- Barrel of a hand pump that hangs inside a sprayer's tank, partly under liquid, and delivers air at 3 bar.
- Datum: the head's seating face, on the pump's axis.
- Above the face the head has a 32.4 mm bore from 1.2 to 3.5 mm for a 30 x 1.5 O-ring, then a 30 mm bore up to 16.5 mm.
- Two 6.6 mm posts, cored for 2.9 mm screws, end at the face, 2.5 mm forward of the axis and 20 mm to each side.
- The piston is 21.3 mm across. Its rubber lip, 24.2 mm when free, travels from 102 to 2 mm below the face and must be squeezed all the way. It goes in from above.
- Pushing may take 150 N at most; each stroke should give 40 mL.
- A rubber check valve hangs under the floor: 3.2 mm stem, 2.5 mm grip, sealing band 13.4 to 15 mm across.
- 200,000 a year, wetted by mild chemicals.

Force and volume leave a narrow choice of bore. I take 22 mm at the floor. With 0.5 degree of draft it is 23.8 mm at the top of the lip's travel, a mean of 41 mL a stroke, and the push at 3 bar is about 119 N. The lip follows the draft, so the bore is used as moulded: one polished core forms it without a seam, in PP.

The walls are 2 mm. The floor is 2.5 mm thick, with a 3.2 mm hole for the valve's stem and four 2 mm air holes on a 4.5 mm radius, well inside the sealing band.

At the top a spigot carries the O-ring and centres the barrel. Its mouth flares to 26 mm, so the 24.2 mm lip enters without catching. A 3 mm flange with two ears takes the screws. They carry little, since the tank's pressure pushes the flange against its seat.

CAD program (CadQuery, mm):

```python
"""Cylinder. Its flange, at z = 0, is screwed against the head's socket, where the tank's pressure also pushes it."""

from math import radians, tan
import cadquery as cq

DRAFT = 1
SLOPE = tan(radians(DRAFT))
FINE_SLOPE = tan(radians(0.5))  # draft of polished faces that seal
PLAY, FILLET = 0.3, 1  # between mouldings that move; in inside corners
PUMP_X = 2.5
WELL_Z = 20.5
SOCKET_D, SOCKET_Z, ROOF_SLOPE = 37, 4, tan(radians(31))  # cylinder socket under a conical roof
SCREW_D = 2.9
BORE, STROKE = 22, 100  # at the floor; the bore keeps its draft, which the cup's lip follows
CYLINDER_WALL, CYLINDER_FLOOR, SPIGOT_D, SPIGOT_L, EAR_Y, EAR_D, EAR_T = 2, 2.5, 30, 12.5, 20, 8, 3
PISTON_H = 18
HUB_R = 10
RETAINER_T = 1.5
CUP_D = 24.2
CUP_H = 8
CUP_WEB = 3
UMBRELLA_STEM = 3.2
AIR_HOLES, AIR_HOLE_D, AIR_HOLE_R = 4, 2, 4.5
STATIC_GAP = 1.2
LEAD_L, LEAD_W = 1.2, 0.45  # a 20 degree lead-in at each mouth
PISTON_Z = WELL_Z + (SPIGOT_D / 2 - HUB_R) * ROOF_SLOPE - STROKE - PISTON_H
CUP_Z = RETAINER_T + CUP_WEB
BORE_END = PISTON_Z + CUP_Z - CUP_H - 1.5 - SOCKET_Z
CYLINDER_END = BORE_END - CYLINDER_FLOOR
EARS = [(0, -EAR_Y), (0, EAR_Y)]


def turned(*corners):
    """A half section of (radius, height) or (radius, height, fillet) corners, revolved about Z."""
    points = [corner[:2] for corner in corners]
    section = cq.Sketch().polygon(points + points[:1])
    for r, z, radius in (corner for corner in corners if len(corner) == 3):
        section = section.reset().vertices(cq.selectors.NearestToPointSelector((r, z, 0))).fillet(radius)
    return cq.Workplane("XZ").placeSketch(section.reset()).revolve(360, (0, 0, 0), (0, 1, 0))


def peg(d, end, root):
    """A boss or a cored hole, d across at its end, that widens by the draft toward its root."""
    return turned((0, end), (d / 2, end), (d / 2 + abs(root - end) * SLOPE, root), (0, root))


def cylinder_bore(z):
    return BORE / 2 + (z - BORE_END) * FINE_SLOPE


r, spigot, land, throat = BORE / 2, SPIGOT_D / 2, SPIGOT_D / 2 + STATIC_GAP - 0.1, SPIGOT_L - 3

flange = cq.Workplane("XY").circle(SOCKET_D / 2).extrude(-EAR_T, taper=DRAFT)
ears = (
    cq.Workplane("XY", origin=(-PUMP_X, 0, 0))
    .slot2D(2 * EAR_Y + EAR_D, EAR_D, 90)
    .extrude(-EAR_T, taper=DRAFT)
)
barrel = turned(
    (0, CYLINDER_END),
    (r + CYLINDER_WALL - 1, CYLINDER_END),
    (r + CYLINDER_WALL, CYLINDER_END + 1),
    (cylinder_bore(0) + CYLINDER_WALL + 0.1, -EAR_T, FILLET),
    (land, -EAR_T),
    (land, LEAD_L),
    (spigot, LEAD_L),
    (spigot - 0.1, SPIGOT_L - LEAD_L),
    (spigot - 0.1 - LEAD_W, SPIGOT_L),
    (0, SPIGOT_L),
)
bore = turned(
    (0, BORE_END),
    (r, BORE_END, 0.6),
    (cylinder_bore(throat), throat),
    (CUP_D / 2 + 0.9, SPIGOT_L),
    (0, SPIGOT_L),
)
cylinder = flange.union(ears).union(barrel).cut(bore)

screw_hole = peg(SCREW_D + PLAY, 0, -EAR_T)
for x, y in EARS:
    cylinder = cylinder.cut(screw_hole.translate((x - PUMP_X, y, 0)))

cylinder = cylinder.cut(peg(UMBRELLA_STEM, BORE_END, CYLINDER_END))

air_hole = peg(AIR_HOLE_D, BORE_END, CYLINDER_END).translate((AIR_HOLE_R, 0, 0))
for i in range(AIR_HOLES):
    cylinder = cylinder.cut(air_hole.rotate((0, 0, 0), (0, 0, 1), i * 360 / AIR_HOLES))

result = cylinder
```
